- What it does: fixes a steering arm to the upright shaft of a small outboard motor, so that pushing the arm turns the motor.
- Datum: the point where the arm's axis crosses the shaft's axis.
- Shaft: 24 mm outside, with a keyway 5.1 mm wide and 1.3 deep. Seen from above, the keyway lies 115 degrees clockwise from the arm.
- Key: 5 x 5 x 20 mm, centred on the datum's height.
- Arm: PVC pipe, 21.3 mm outside, sloping down 27 degrees from level. Its end lies 22 mm from the datum along its axis.
- Room above: the motor's head begins 21 mm over the datum.
- Worst load: 100 N sideways at 300 mm from the shaft, which is 30 N m, against a steering stop.
- It must come off the shaft for service, and the height is set at assembly.
- Sun and fresh water; 50 a year.

Two bores at an odd angle and a blind key pocket would take several set-ups to machine. Printed in PA12 powder they come in one piece, and 50 a year would not pay for a mould.

The hub is 36 mm across and 38 high, which leaves 2 mm under the head. Its 24.2 mm bore is slit, and an M5 screw through two lugs draws it onto the shaft. The clamp sets the height, and the key takes the torque. 30 N m at 13.9 mm radius is 2,160 N on about 72 mm² of pocket wall, or 30 MPa. PA12 bears about 45. A rib outside the pocket keeps 5 mm of nylon behind the key. The pocket is closed at both ends, so the key goes in from the bore and the shaft then traps it.

The arm's socket is 28 mm outside and 22 deep, with a 21.6 mm bore. That leaves 0.15 mm all round for glue, and a small countersink leads the pipe in.

The part in FreeCAD (millimetres):

```python
"""Arm hub. z runs up the shaft's axis and x out over the arm; the datum lies at z = 840."""

import math
import FreeCAD as App
import Part
from FreeCAD import Vector

SLIT = 2
STOP_BORE = 24.2
SHAFT_D = 24
SHAFT_KEY_W, SHAFT_KEY_L, KEYWAY_W, KEYWAY_DEPTH = 5, 20, 5.1, 1.3  # a DIN 6885 key clocks the arm at any height, in a keyway down the shaft
ARM_TURN = 25
ARM_DROP = 27
ARM_Z = 840
ARM_FROM = 22
ARM_SOCKET_L = 22
PRINTED_SOCKET_D = 28
PRINTED_BORE = 21.6
ARM_HUB_D, ARM_HUB_H = 36, 38
ARM_KEY_AT, ARM_KEY_RIB = -90 - ARM_TURN, 16
ARM_SCREW_X, ARM_LUG = -21, 10  # the hub's clamp


def turned(angle, radius):
    return radius * math.cos(math.radians(angle)), radius * math.sin(math.radians(angle))


def on_keyway(z, turn):
    x, y = turned(turn, SHAFT_D / 2 - KEYWAY_DEPTH)
    return App.Placement(Vector(x, y, z), App.Rotation(Vector(0, 0, 1), turn))


def key_pocket():
    """Closed at both ends: the key goes in from the bore, and the shaft keeps it there."""
    length = SHAFT_KEY_L + 0.3
    return Part.makeBox(SHAFT_KEY_W + 0.1, KEYWAY_W, length, Vector(0, -KEYWAY_W / 2, -length / 2))


ARM_AXIS = App.Placement(Vector(0, 0, ARM_Z), App.Rotation(Vector(0, 1, 0), 90 + ARM_DROP))

bottom = ARM_Z - ARM_HUB_H / 2
arm_end = ARM_FROM + ARM_SOCKET_L

hub = Part.makeCylinder(ARM_HUB_D / 2, ARM_HUB_H, Vector(0, 0, bottom))
lug = Part.makeBox(18, 2 * ARM_LUG, ARM_HUB_H, Vector(ARM_SCREW_X + 3 - 9, -ARM_LUG, bottom))
lug = lug.makeFillet(1, [e for e in lug.Edges if e.BoundBox.ZLength > ARM_HUB_H / 2])
rib_x, rib_y = turned(ARM_KEY_AT, SHAFT_D / 2 + 1)
rib = Part.makeCylinder(ARM_KEY_RIB / 2, ARM_HUB_H, Vector(rib_x, rib_y, bottom))
hub = hub.fuse(lug).fuse(rib).removeSplitter()

socket = Part.makeCylinder(PRINTED_SOCKET_D / 2, arm_end)
hub = hub.fuse(socket.transformed(ARM_AXIS.toMatrix())).removeSplitter()

socket_bore = Part.makeCylinder(PRINTED_BORE / 2, ARM_SOCKET_L, Vector(0, 0, ARM_FROM))
socket_sink = Part.makeCone(PRINTED_BORE / 2, PRINTED_BORE / 2 + 0.6, 0.6, Vector(0, 0, arm_end - 0.6))
hub = hub.cut(socket_bore.transformed(ARM_AXIS.toMatrix()))
hub = hub.cut(socket_sink.transformed(ARM_AXIS.toMatrix()))

hub = hub.cut(Part.makeCylinder(STOP_BORE / 2, 2 * ARM_HUB_H, Vector(0, 0, bottom - ARM_HUB_H)))
hub = hub.cut(Part.makeCone(STOP_BORE / 2 + 0.6, STOP_BORE / 2, 0.6, Vector(0, 0, bottom)))

slit_l = ARM_HUB_D / 2 + 2
hub = hub.cut(Part.makeBox(slit_l, SLIT, ARM_HUB_H, Vector(ARM_SCREW_X - slit_l / 2, -SLIT / 2, bottom)))
hub = hub.cut(Part.makeCylinder(5.5 / 2, 2 * ARM_LUG, Vector(ARM_SCREW_X, -ARM_LUG, ARM_Z), Vector(0, 1, 0)))

hub = hub.cut(key_pocket().transformed(on_keyway(ARM_Z, ARM_KEY_AT).toMatrix()))

result = hub.removeSplitter()
Part.show(result)
```
